Customers bolt their tools to this flange at the end of a robot's wrist. Its front follows ISO 9409-1-50-4-M6: outside 63 h8, recess 31.5 H7, four M6 threads and a 6 H7 pin hole on a 50 mm circle.

At the back it joins a reducer's output, whose face is the datum. The output is 40 mm across and has six M5 threads on a 27 mm circle. A radial slot for a 4 mm pin lies 15.5 mm from the axis, midway between two of the threads. The reducer's fixed case ends 3 mm behind the datum and must not be touched.

The drive turns the flange with up to 34 N m. For an emergency stop, allow 120 N m of tilt. Every millimetre of length adds to the wrist's load, so keep it short. The tools change often, among oil and chips. 150 a year.

Frequent tool changes wear threads and pin hole, so the flange is C45, turned, drilled and reamed.

Length is the struggle. From the output's face I need 3.3 mm of metal under the screw heads, 5.2 mm for the heads and 6.5 mm for the standard's recess: 15 mm in all. The six heads stand on so small a circle that their 9 mm pockets cut 2.25 mm into the recess's wall. The recess becomes scalloped, but arcs between the pockets remain to centre a tool.

Six M5 screws of class 12.9, at about 9 kN each, grip with 6 × 9,000 × 0.1 × 0.0135 = 73 N m, twice the drive's peak. In the stop the worst screw gains 4 × 120 / (6 × 0.027) = 3 kN, well under its preload.

At the back a 40 mm recess, 2 mm deep, centres the flange on the output. Its rim stays 1 mm clear of the case. The four M6 threads are blind, with 10 mm of thread in holes drilled 13 mm deep: if they ran right through the 17 mm rim, a tool screw that enters more than 18 mm would strike the case. A tool's screws may therefore enter 10 mm at most; a longer one bottoms before it clamps. The 6 mm pin hole is blind too, drilled 12 mm deep and reamed for 10 mm, because in a through hole a pin that works loose can slide back on to the case. The 4 mm pin is pressed into the flange.

CAD program (build123d, mm):

```python
"""Tool flange. Heights are from the wrist's centre: the reducer's output face, the datum, is at z = 82 and the tool's face at z = 97."""

import math
from collections import namedtuple
from build123d import *

CAST_BREAK = 1
PITCH = {3: 0.5, 4: 0.7, 5: 0.8, 6: 1, 8: 1.25, 10: 1.5, 16: 2, 40: 1.5}
CLEAR = {3: 3.4, 4: 4.5, 5: 5.5, 6: 6.6, 8: 9, 10: 11, 16: 18}
SLIP = 0.04  # comes off the flange's outside, so that it slides into an H7 bore
J6_OUTPUT_X = 82
TOOL_FACE = 97
WRIST_CIRCLE, WRIST_PIN_D, WRIST_PIN_IN = 27, 4, 6  # circle of the output's six M5 threads, diameter of the pin, and how deep it is pressed into the flange
X, Y, Z = Vector(1, 0, 0), Vector(0, 1, 0), Vector(0, 0, 1)
CENTRE = [(0, 0)]
DOWN = (Align.CENTER, Align.CENTER, Align.MAX)
Facing = namedtuple("Facing", "face outline rise", defaults=[15])
Rim = namedtuple("Rim", "face d")  # the chamfer round the outside of a faced end
Bevel = namedtuple("Bevel", "face outline rise")  # the chamfer along the step that a facing leaves
Pocket = namedtuple("Pocket", "face outline depth")
Bore = namedtuple("Bore", "face d depth spots lead", defaults=[CENTRE, 0])
Holes = namedtuple("Holes", "face spots d depth counter sunk pointed", defaults=[0, 0, False])
Taps = namedtuple("Taps", "face spots d depth through pitch", defaults=[False, None])


def on(origin, way):
    return Plane(origin, x_dir=Y if abs(way.X) > 0.99 else X, z_dir=way)


def top(z):
    return Plane.XY.offset(z)


def under(z):
    return on((0, 0, z), -Z)


def polar(r, angle):
    return r * math.cos(math.radians(angle)), r * math.sin(math.radians(angle))


def ring(count, circle, start=0, at=(0, 0)):
    return [(at[0] + u, at[1] + v) for u, v in (polar(circle / 2, start + 360 * k / count) for k in range(count))]


def corners(outline):
    """An outline is a list of corners (u, v) or (u, v, radius). Gives where each rounding starts, passes and ends."""
    points = [Vector(*c[:2]) for c in outline]
    for before, here, after, corner in zip(points[-1:] + points, points, points[1:] + points[:1], outline):
        a, b, r = (before - here).normalized(), (after - here).normalized(), corner[2] if len(corner) > 2 else 0
        half = math.radians(a.get_angle(b)) / 2
        yield here + a * r / math.tan(half), here + (a + b).normalized() * (r / math.sin(half) - r), here + b * r / math.tan(half)


def profile(outline, plane=Plane.XY):
    clockwise = sum(a[0] * b[1] - a[1] * b[0] for a, b in zip(outline, outline[1:] + outline[:1])) < 0
    bends = list(corners(outline[::-1] if clockwise else outline))
    with BuildSketch(plane) as sketch:
        with BuildLine():
            for (start, middle, end), following in zip(bends, bends[1:] + bends[:1]):
                if (end - start).length > 1e-6:
                    ThreePointArc(start, middle, end)
                if (following[0] - end).length > 1e-6:
                    Line(end, following[0])
        make_face()
    return sketch.sketch


def turned(outline, plane=Plane.XY, mode=Mode.ADD):
    """Revolves an outline of (radius, height) about the plane's z."""
    revolve(profile(outline, Plane(plane.origin, x_dir=plane.x_dir, z_dir=-plane.y_dir)), Axis(plane.origin, plane.z_dir), mode=mode)


def cutter(feature):
    """The room that one feature takes, about its own origin."""
    f = feature
    with BuildPart() as tool:
        if isinstance(f, Facing):
            extrude(profile(f.outline), f.rise)
        elif isinstance(f, Rim):
            turned([(f.d / 2 - CAST_BREAK, 0), (f.d / 2 + 1, -CAST_BREAK - 1), (f.d / 2 + 1, 0)])
        elif isinstance(f, Bevel):
            extrude(profile(f.outline), f.rise, taper=-45)
        elif isinstance(f, Pocket):
            extrude(profile(f.outline), -f.depth)
        elif isinstance(f, Bore):
            mouth = [(f.d / 2, -f.lead), (f.d / 2 + f.lead, 0)] if f.lead else [(f.d / 2, 0)]
            turned([(0, -f.depth), (f.d / 2, -f.depth), *mouth, (0, 0)])
        else:
            Cylinder(f.d / 2, f.depth, align=DOWN)
            if isinstance(f, Holes) and f.counter:
                Cylinder(f.counter / 2, f.sunk, align=DOWN)
            if isinstance(f, Holes) and f.pointed:
                turned([(0, -f.depth), (f.d / 2, -f.depth), (0, -f.depth - 0.3 * f.d)])
            if isinstance(f, Taps) and not f.through:
                pitch = f.pitch or PITCH[f.d]
                Cylinder((f.d - pitch) / 2, f.depth + 3 * pitch, align=DOWN)
    return tool.part


def over(feature, height=0):
    """The places of a feature's spots, so high above its face."""
    spots = feature.spots if isinstance(feature, (Bore, Holes, Taps)) else CENTRE
    return [feature.face.location * Pos(u, v, height) for u, v in spots]


def machine(*features):
    for feature in features:
        tool = cutter(feature)
        with Locations(*over(feature)):
            add(tool, mode=Mode.SUBTRACT)


def steps(*rows):
    """One wall of a turned piece, from rows (diameter, from, to, chamfer at from, chamfer at to); a bore's chamfers are negative."""
    points = []
    for d, start, end, *edge in rows:
        a, b = (*edge, 0, 0)[:2]
        points += [(d / 2 - a, start)] * bool(a) + [(d / 2, start + abs(a)), (d / 2, end - abs(b))] + [(d / 2 - b, end)] * bool(b)
    return points


Turned = namedtuple("Turned", "outside inside", defaults=[None])


def lathe(piece):
    inside = piece.inside or [(0, piece.outside[0][1]), (0, piece.outside[-1][1])]
    turned(piece.outside + inside[::-1])


FLANGE_REAR, FLANGE_D, TOOL_CIRCLE, RECESS_FLOOR = J6_OUTPUT_X - 2, 63, 50, TOOL_FACE - 6.5
TOOL_FLANGE = Turned(steps((FLANGE_D - SLIP, FLANGE_REAR, TOOL_FACE, 0.5, 0.5)), steps((40, FLANGE_REAR, J6_OUTPUT_X, -0.5), (12, J6_OUTPUT_X, RECESS_FLOOR), (31.5, RECESS_FLOOR, TOOL_FACE, 0, -0.5)))
J6_OUTPUT_HOLES = Holes(top(RECESS_FLOOR - 5.2), ring(6, WRIST_CIRCLE, 30), CLEAR[5], RECESS_FLOOR - 5.2 - J6_OUTPUT_X)
J6_HEAD_ROOMS = Bore(top(TOOL_FACE), 9, TOOL_FACE - J6_OUTPUT_HOLES.face.origin.Z, J6_OUTPUT_HOLES.spots)
J6_PIN_AT = (15.5, 0)
J6_PIN_SEAT = Holes(under(J6_OUTPUT_X), [J6_PIN_AT], WRIST_PIN_D, WRIST_PIN_IN + 0.5)
# Threads and pin hole are blind, so that no tool screw or loose pin reaches the reducer's case
TOOL_TAPS = Taps(top(TOOL_FACE), ring(4, TOOL_CIRCLE, 45), 6, 10)
TOOL_PIN_HOLE = Holes(top(TOOL_FACE), [(0, TOOL_CIRCLE / 2)], 6, 12)  # reamed to 6 H7 for the first 10

with BuildPart() as flange:
    lathe(TOOL_FLANGE)
    machine(J6_HEAD_ROOMS, J6_OUTPUT_HOLES, J6_PIN_SEAT, TOOL_TAPS, TOOL_PIN_HOLE)

result = flange.part
```
